This case houses the gears of a pan-tilt joint under a flat 48 x 34 mm steel lid, 3.04 mm thick; heights count down from the lid's outer face and positions from the output axis. It seats a 6 mm bush at x -16.70, y -3.20, an 8.5 mm bush at 0, 0 and a 2.38 mm stud at x -22.99, y 7.02, for gears up to 27.7 mm across that reach 23.5 mm down, and it carries a motor whose front lies at x -32, with its axis at y -1.5, 16 mm down, a 6.44 mm boss and two tapped M2.5 holes 17 mm apart. The 8.5 mm bush loads its seat with up to 595 N sideways, bolt tips leave 39 mm of width, grease must stay in, and 3,000 are needed a year.

With three axles and a motor to hold in line, one rigid box is the simplest answer. At 3,000 a year it is die cast in zinc, which fills 1.3 mm walls. The outside has 0.7 degrees of draft and the inside 1.3.

Casting alone isn't accurate enough for the gears, so rim and motor face carry 0.3 mm or more of stock and are milled. The seats are machined too. Two 2 mm dowel holes register the lid, and four M2 threads hold it.

The floor is 1.4 mm thick. On that depth alone, 595 N would press the 8.5 mm seat with 50 MPa. Bosses 2 mm high underneath deepen the seats to 3.4 mm and bring it to 21 MPa.

The motor's threads are in its front, so its screws go in from inside the case. Two 3.5 mm holes in the opposite wall let a driver through. Self-adhesive aluminium foil discs, 6 mm across, then shut them to keep the grease in.

The model, in CadQuery:

```python
"""Gear case."""

import math
import cadquery as cq

BOX_X0, BOX_X1, BOX_W, BOX_H, BOX_R = -32, 16, 34, 25, 2.5
LID_T = 3.04  # the steel lid's thickness
CASE_WALL, CASE_MOTOR_WALL, CASE_FLOOR, CASE_CORNER = 1.3, 1.9, 1.4, 0.8
CASE_DRAFT, CASE_INNER_DRAFT, CASE_FILLET, CASE_STOCK = 0.7, 1.3, 0.3, 0.3
SEAT_BOSS_H, SEAT_BOSS_WALL = 2, 1.6  # under the floor, round the seats of stud and bushes
LID_SCREW_INSET = 3.1
LID_BOSS_R = 1.9
LID_TAP_DEEP = 6
DOWEL_D, DOWEL_L, DOWEL_X, DOWEL_Y = 2, 6, -8, 14.6  # one in each side wall
ACCESS_D = 3.5
MOTOR_Y, MOTOR_Z, MOTOR_TWIST = -1.5, -16, 27
MOTOR_BOSS = 6.5
MOTOR_PITCH = 17
MOTOR_HOLE = 2.7
PLAY = 0.1
EDGE = 0.3
TAIL_BUSH_D = 8.5
PIN_Y = -3.2
PIN_BUSH_D = 6
STUD_D = 2.38
STUD_PRESS = 0.028
WORM_MODULE = 0.4
WORM_D = 5
WORM_TEETH = 30
MODULE = {1: 0.4, 2: 0.5, 3: 0.5, 4: 0.8}  # by stage
PINION_TEETH = {1: 11, 2: 14, 3: 22, 4: 10}
WHEEL_TEETH = {1: 49, 2: 54, 3: 46, 4: 32}
FLOOR_Z = CASE_FLOOR - BOX_H
SEAT_Z = -BOX_H - SEAT_BOSS_H
WORM_ANGLE = math.degrees(math.atan(WORM_MODULE / WORM_D))
WORM_WHEEL_R = WORM_MODULE * WORM_TEETH / 2 / math.cos(math.radians(WORM_ANGLE))
CENTRES = {k: MODULE[k] * (PINION_TEETH[k] + WHEEL_TEETH[k]) / 2 for k in (1, 2)}
PIN_AT = (-math.sqrt(CENTRES[2] ** 2 - PIN_Y ** 2), PIN_Y)
STUD_Y = MOTOR_Y + WORM_D / 2 + WORM_WHEEL_R
STUD_AT = (PIN_AT[0] - math.sqrt(CENTRES[1] ** 2 - (STUD_Y - PIN_Y) ** 2), STUD_Y)
SEATS = [(STUD_AT, STUD_D - STUD_PRESS), (PIN_AT, PIN_BUSH_D), ((0, 0), TAIL_BUSH_D)]  # in the case's floor: place, bore
LID_SCREWS = [(x, s * (BOX_W / 2 - LID_SCREW_INSET)) for x in (BOX_X0 + LID_SCREW_INSET, BOX_X1 - LID_SCREW_INSET) for s in (-1, 1)]
DOWELS = [(DOWEL_X, s * DOWEL_Y) for s in (-1, 1)]


def polar(radius, angle):
    return (radius * math.cos(math.radians(angle)), radius * math.sin(math.radians(angle)))


MOTOR_FACE = cq.Plane((BOX_X0, MOTOR_Y, MOTOR_Z), (0, *polar(1, MOTOR_TWIST)), (1, 0, 0))


def case_outside():
    """The casting's outside, drafted from the rim, with stock on the rim and the motor face."""
    x0 = BOX_X0 - 2 * CASE_STOCK
    plan = cq.Sketch().rect(BOX_X1 - x0, BOX_W).vertices().fillet(BOX_R)
    outside = (
        cq.Workplane("XY", origin=((x0 + BOX_X1) / 2, 0, CASE_STOCK - LID_T))
        .placeSketch(plan)
        .extrude(LID_T - CASE_STOCK - BOX_H, taper=CASE_DRAFT)
    )
    for (x, y), bore in SEATS:
        boss_r = bore / 2 + SEAT_BOSS_WALL
        boss = cq.Solid.makeCone(boss_r, boss_r + CASE_FILLET, SEAT_BOSS_H, pnt=cq.Vector(x, y, SEAT_Z))
        outside = outside.union(cq.Workplane(obj=boss))
    return (
        outside.edges("%CIRCLE")
        .filter(lambda e: e.IsClosed() and abs(e.Center().z + BOX_H) < 0.01)
        .fillet(2 * CASE_FILLET)
    )


def case_room():
    """The room for the gears, less the bosses of the lid screws and the dowels."""
    x0, x1, half = BOX_X0 + CASE_MOTOR_WALL - CASE_STOCK, BOX_X1 - CASE_WALL, BOX_W / 2 - CASE_WALL
    plan = (
        cq.Sketch()
        .push([((x0 + x1) / 2, 0)])
        .rect(x1 - x0, 2 * half)
        .reset()
        .push([(x + math.copysign(LID_BOSS_R, x), y + math.copysign(LID_BOSS_R, y)) for x, y in LID_SCREWS])
        .rect(4 * LID_BOSS_R, 4 * LID_BOSS_R, mode="s")
        .reset()
        .vertices("not (<X or >X or <Y or >Y)")
        .fillet(LID_BOSS_R)
        .reset()
        .push([(x, y + math.copysign(LID_BOSS_R, y)) for x, y in DOWELS])
        .slot(2 * LID_BOSS_R, 2 * LID_BOSS_R, angle=90, mode="s")
        .reset()
        .vertices("<X or >X or <Y or >Y")
        .fillet(CASE_CORNER)
        .reset()
    )
    return (
        cq.Workplane("XY", origin=(0, 0, CASE_STOCK - LID_T))
        .placeSketch(plan)
        .extrude(FLOOR_Z + LID_T - CASE_STOCK, taper=CASE_INNER_DRAFT)
        .faces("<Z")
        .edges()
        .fillet(CASE_FILLET)
    )


# the rim and the motor face are machined to size
machined = (
    cq.Workplane("XY")
    .box(2 * BOX_W, 2 * BOX_W, 2 * BOX_W, centered=(False, True, False))
    .translate((BOX_X0, 0, -LID_T - 2 * BOX_W))
)
case = case_outside().cut(case_room()).intersect(machined)

floor = cq.Workplane("XY", origin=(0, 0, FLOOR_Z))
for place, bore in SEATS:
    case = case.copyWorkplane(floor).pushPoints([place]).cskHole(bore, bore + 2 * EDGE, 90)

rim = cq.Workplane("XY", origin=(0, 0, -LID_T))
case = case.copyWorkplane(rim).pushPoints(LID_SCREWS).hole(2, LID_TAP_DEEP)  # M2
case = case.copyWorkplane(rim).pushPoints(DOWELS).hole(DOWEL_D, DOWEL_L - LID_T + PLAY)  # H7 for the m6 dowel

motor_face = cq.Workplane(MOTOR_FACE)
case = case.copyWorkplane(motor_face).circle(MOTOR_BOSS / 2).cutBlind(2 * CASE_MOTOR_WALL)
case = (
    case.copyWorkplane(motor_face)
    .rarray(MOTOR_PITCH, 1, 2, 1)
    .circle(MOTOR_HOLE / 2)
    .cutBlind(2 * CASE_MOTOR_WALL)
)

# access to the motor's screws through the far wall
case = (
    case.copyWorkplane(motor_face.workplane(offset=BOX_X1 - BOX_X0))
    .rarray(MOTOR_PITCH, 1, 2, 1)
    .circle(ACCESS_D / 2)
    .cutBlind(-2 * CASE_WALL)
)

result = case
```
